- Rim round a service opening in the 3 mm steel wall between an excavator's cab and its engine. Through it a mechanic reaches the starter and alternator.
- Opening: 510 × 260 mm with 20 mm corners. Its centre, on the wall's cab side, is the datum.
- The rim is welded to the cab side.
- A removable 3 mm cover closes it over a gasket, 2.5 mm thick when squeezed. Six M6 × 16 screws from the cab side hold it: four at the corners of a 534 × 284 rectangle, two at the middles of its long sides.
- The alternator comes within 12.5 mm of the wall's cab face and swings outward for belt tension. The cover must stay at least 25 mm from it.
- Heat, fumes and vibration.
- Twelve a year.

Two needs meet in the thickness. The cover has to stand at least 12.5 mm off the wall, of which the gasket gives 2.5, so the rim must be 10 or more. The screws, after cover and gasket, have 10.5 mm left to bite. I take 15 mm plate: the cover then clears the alternator by 30 mm, and the M6 threads can run right through without the screws reaching the engine side.

The rim is 24 mm wide all round, 558 × 308 outside, which puts each screw in the middle of its width with gasket on both sides. That section also restores the stiffness that the big opening takes from 3 mm sheet, so the gasket has a flat seat between screws up to 284 mm apart.

Mild steel S235 is enough and welds readily to the wall. The laser cuts outline and opening in one piece, with no corner joints to leak; the six holes are drilled and tapped.

The part in build123d (millimetres):

```python
"""Cover frame. Stiffens the fire wall round its opening, and holds the cover 30 from the alternator, which swings out to tension its belt."""

from math import asin, atan2, cos, degrees, dist, radians, sin, tan
from build123d import *

LUG = 15
SERVICE_LAP = 24
ENGINE_OPENING = (510, 260)


def polar(r, angle, centre=(0, 0)):
    return centre[0] + r * cos(radians(angle)), centre[1] + r * sin(radians(angle))


def heading(a, b):
    return degrees(atan2(b[1] - a[1], b[0] - a[0]))


def toward(a, b, along, left=0):
    """The point so far from a toward b, and so far to the left of that line."""
    return polar(left, heading(a, b) + 90, polar(along, heading(a, b), a))


def grid(centre, wide, high):
    """Two or four points, so far apart about the centre."""
    return [(centre[0] + x, centre[1] + y) for x in sorted({-wide / 2, wide / 2}) for y in sorted({-high / 2, high / 2})]


def tangent(a, b):
    """The ends of the line from circle a to circle b. A circle is (x, y, r), r positive where the path turns left."""
    normal = heading(a, b) - degrees(asin((b[2] - a[2]) / dist(a[:2], b[:2]))) - 90
    return polar(a[2], normal, a), polar(b[2], normal, b)


def corner(before, point, after):
    """The circle that rounds the corner (x, y, r) of a polyline."""
    if len(point) == 2:
        return (*point, 0)
    turn = (heading(point, after) - heading(before, point) + 180) % 360 - 180
    r = point[2] if turn > 0 else -point[2]
    return (*toward(point, after, point[2] * tan(radians(abs(turn) / 2)), r), r)


def path(*points):
    """The circles of a polyline whose corners are (x, y) or (x, y, r)."""
    return [corner(points[k - 1], p, points[(k + 1) % len(points)]) for k, p in enumerate(points)]


def legs(circles):
    return [tangent(a, b) for a, b in zip(circles, circles[1:])]


def curves(circles, closed=False):
    """The lines and arcs of a path."""
    lines = legs([*circles, circles[0]] if closed else circles)
    edges = []
    for k, (start, end) in enumerate(lines):
        edges.append(Edge.make_line(start, end))
        following = lines[(k + 1) % len(lines)][0]
        if (closed or k + 1 < len(lines)) and dist(end, following) > 1e-6:
            edges.append(Edge.make_tangent_arc(end, Vector(end) - Vector(start), following))
    return edges


def filled(edges):
    face = Face(Wire(edges))
    return face if face.normal_at().Z > 0 else -face


def wrapped(*circles):
    """The face inside a band that runs anticlockwise round the circles."""
    return filled(curves(circles, closed=True))


def outline(*points):
    return wrapped(*path(*points))


def panel(centre, wide, high, r=0):
    (x0, y0), _, _, (x1, y1) = grid(centre, wide, high)
    return outline(*[(*p, r) if r else p for p in ((x0, y0), (x1, y0), (x1, y1), (x0, y1))])


def holes(d, points, depth=None):
    """Holes along z, or along the z of each place: through, or so deep."""
    with Locations(*points):
        Hole(d / 2, depth)


def cut_through(face):
    extrude(face, 3000, both=True, mode=Mode.SUBTRACT)


ENGINE_COVER_SCREWS = [*grid((0, 0), *[size + SERVICE_LAP for size in ENGINE_OPENING]), *grid((0, 0), 0, ENGINE_OPENING[1] + SERVICE_LAP)]
thick = LUG
hole = 6

with BuildPart() as part:
    extrude(panel((0, 0), *[size + 2 * SERVICE_LAP for size in ENGINE_OPENING], 12), thick)
    cut_through(panel((0, 0), *ENGINE_OPENING, 20))
    holes(hole, ENGINE_COVER_SCREWS)

result = part.part
```
